Design the eye that joins a balancing cylinder's rod to a robot's arm. Datum: centre of the arm's pin; the rod lies along −z and the pin along y.

- Rod: 40 mm, with an M24 end 25 mm long. Its shoulder meets the eye at z=−82.
- Bearing on the pin: spherical roller, 40×80×28, centred on the rod's axis. It must be held both ways and be replaceable.
- Room: a slot in the arm, 58 mm wide at the pin and 54 mm wide at its floor, 60 mm from the pin's centre.
- Load: a pull of 45.6 kN, rising and falling with every stroke.
- Surroundings: a dusty hall.
- Quantity: 3,000 a year.

A ring with a neck is awkward to cut from solid, so at 3,000 a year I cast it in sand. Steel suits a pull that comes and goes. The parting runs round the middle of the ring, and both sides taper away from it.

The ring is 44 mm wide and 54 mm in radius, which leaves 6 mm to the slot's floor and at least 5 mm at each side. The bearing enters from one side against an 8 mm shoulder, and a circlip groove holds it from the other, so it can be changed. About 570 mm² on each side of the bearing carries the pull, at 40 MPa on average.

The neck is 46 mm across. Round the M24 thread it has 1,210 mm², and so 38 MPa. The thread is 30 mm deep, so the rod's shoulder seats on the faced end before its tip touches bottom.

The model, in build123d:

```python
"""Rod eye."""

import math
from collections import namedtuple
from functools import cache
from build123d import *

CENTRE = [(0, 0)]
LEAD_IN = 0.5
HOUSED = 0.02  # off a bore that grips a bearing's outer ring (N7)
LEAD_ANGLE = 30
PITCH = {3: 0.5, 4: 0.7, 5: 0.8, 6: 1, 8: 1.25, 10: 1.5, 12: 1.75, 16: 2, 20: 2.5, 24: 3}
CIRCLIP = {15: (1, 14.3, 2.2), 20: (1.2, 19, 2.6), 30: (1.5, 28.6, 3.5), 48: (1.75, 45.5, 5), 80: (2.5, 83.5, -7)}  # DIN 471, DIN 472: thick, groove, wide
DRILL_POINT = 140
Cut = namedtuple("Cut", "kind side at size mouth floor pitch lead", defaults=[None, 0])
Bearing = namedtuple("Bearing", "bore outside width")
B22208 = Bearing(40, 80, 28)


def clip_groove(size, face, way):
    """The groove of a circlip that bears on a face, on that side of it."""
    thick, root, _ = CIRCLIP[size]
    return root, *sorted((face, round(face + way * (thick + 0.1), 2)))


ROD_END = -82
EYE_WIDTH, EYE_CLIP = 44, (B22208.outside, B22208.width / 2, 1)
EYE_GROOVE = clip_groove(*EYE_CLIP)
EYE = {
    "outer face": Cut("face", "+Y", CENTRE, 104, EYE_WIDTH / 2 + 8, EYE_WIDTH / 2),
    "bearing seat": Cut("seat", "+Y", CENTRE, B22208.outside - HOUSED, EYE_WIDTH / 2, -B22208.width / 2),
    "shoulder": Cut("bore", "+Y", CENTRE, 72, -B22208.width / 2, -EYE_WIDTH / 2 - 5),
    "circlip groove": Cut("groove", "+Y", CENTRE, EYE_GROOVE[0], EYE_GROOVE[2], EYE_GROOVE[1]),
}
ROD_EYE = {**EYE, "rod face": Cut("face", "-Z", CENTRE, 70, ROD_END - 8, ROD_END), "thread": Cut("tap", "-Z", CENTRE, 24, ROD_END, ROD_END + 30)}
SIDES = {"+X": (1, 0, 0), "-X": (-1, 0, 0), "+Y": (0, 1, 0), "-Y": (0, -1, 0), "+Z": (0, 0, 1), "-Z": (0, 0, -1)}


def spot(side, at, level):
    """The point at a level on the side's axis, with at as its other two coordinates."""
    point = list(at)
    point.insert("XYZ".index(side[1]), level)
    return Vector(point)


def facing(side, at=(0, 0), level=0):
    """A plane that looks toward a side."""
    return Plane(spot(side, at, level), x_dir=(0, 1, 0) if side[1] == "X" else (1, 0, 0), z_dir=SIDES[side])


def outline(points, plane=Plane.XY, radius=0):
    """A polygon, with rounded corners if a radius is given."""
    points = list(points)
    if sum(a[0] * b[1] - a[1] * b[0] for a, b in zip(points, points[1:] + points[:1])) < 0:
        points.reverse()
    with BuildSketch(plane) as sketch:
        Polygon(*points, align=None)
        if radius:
            fillet(sketch.vertices(), radius)
    return sketch.sketch


def oblong(plane, length, width, radius=0, at=CENTRE):
    with BuildSketch(plane) as sketch, Locations(*at):
        if radius == min(length, width) / 2:
            SlotOverall(max(length, width), 2 * radius, rotation=90 * (width > length))
        elif radius:
            RectangleRounded(length, width, radius)
        else:
            Rectangle(length, width)
    return sketch.sketch


def turn(outside, inside=(), axis="Z", at=(0, 0), mode=Mode.ADD):
    """Revolves (radius, level) points about an axis. Without an inside the body is solid."""
    inside = list(inside) or [(0, outside[0][1])]
    if inside[-1][0] == 0:
        inside.append((0, outside[-1][1]))
    frame = facing("+" + axis, at)
    half = Plane(frame.origin, x_dir=frame.x_dir, z_dir=-frame.y_dir)
    revolve(outline(dict.fromkeys([*outside, *inside[::-1]]), half), Axis(frame.origin, frame.z_dir), mode=mode)


def drum(diameter, start, end, axis="Z", at=(0, 0), mode=Mode.ADD):
    turn([(diameter / 2, start), (diameter / 2, end)], axis=axis, at=at, mode=mode)


def pitch_of(cut):
    return cut.pitch or PITCH[cut.size]


def pilot_hole(cut):
    """The drill that goes first, and how far its full diameter runs past the feature's floor."""
    if cut.kind == "tap":
        return round(cut.size - pitch_of(cut), 1), 2 * pitch_of(cut)
    return (cut.size - 0.2, 1) if cut.kind == "ream" else (cut.size, 0)


@cache
def cutter(kind, size, depth, pitch, lead):
    """What one machined feature takes away, from its mouth at z = 0 downward."""
    with BuildPart(mode=Mode.PRIVATE) as tool:
        if kind == "notch":
            loft([oblong(Plane.XY.offset(-down), size[0] - 2 * down, size[1] - 2 * down, size[2] - down) for down in (0, depth)], ruled=True)
        elif isinstance(size, tuple):
            extrude(oblong(Plane.XY, *size), -depth)
        elif kind in ("drill", "tap", "ream"):
            drill, past = pilot_hole(Cut(kind, "+Z", CENTRE, size, 0, -depth, pitch))
            point = drill / 2 / math.tan(math.radians(DRILL_POINT / 2))
            mouth = [(lead / 2, 0), (size / 2, (size - lead) / 2)] if lead else [(size / 2, 0)]
            turn([*mouth, (size / 2, -depth), (drill / 2, -depth), (drill / 2, -depth - past), (0, -depth - past - point)])
        elif kind == "seat":
            long, high = (lead, lead * math.tan(math.radians(LEAD_ANGLE))) if lead else (LEAD_IN, LEAD_IN)
            turn([(size / 2 + high, 0), (size / 2, -long), (size / 2, -depth)])
        else:
            drum(size, -depth, 0)
    return tool.part.solid()


def machine(*cuts):
    """Takes faces, seats and holes off the piece that is being built."""
    tools = [facing(cut.side, at, cut.mouth).location * cutter(cut.kind, cut.size, abs(cut.mouth - cut.floor), cut.pitch, cut.lead) for cut in cuts for at in cut.at]
    if tools:
        add(tools, mode=Mode.SUBTRACT)


def eye_blank(radius, neck, reach):
    """A cast eye for a bearing, with a round neck along z."""
    half, way = EYE_WIDTH / 2, math.copysign(1, reach)
    with BuildPart() as eye:
        turn([(neck / 2, way * 44), (neck / 2, reach + way * 1.5), (0, reach + way * 6)])
        turn([(radius - 3, -half), (radius, 0), (radius - 3, half - 1), (49, half - 1), (48, half + 3)], axis="Y")
        turn([(0, reach + way * 6), (neck / 2, reach + way * 1.5), (neck / 2, reach + way * 20)], mode=Mode.SUBTRACT)
        turn([(52, -50), (50, -half), (33, -half), (31, 0), (33, half + 3), (54, half + 3), (56, 50)], axis="Y", mode=Mode.SUBTRACT)
    return eye.part


def rod_eye_blank():
    return eye_blank(54, 46, ROD_END)


with BuildPart() as eye:
    add(rod_eye_blank())
    machine(*ROD_EYE.values())

result = eye.part
```
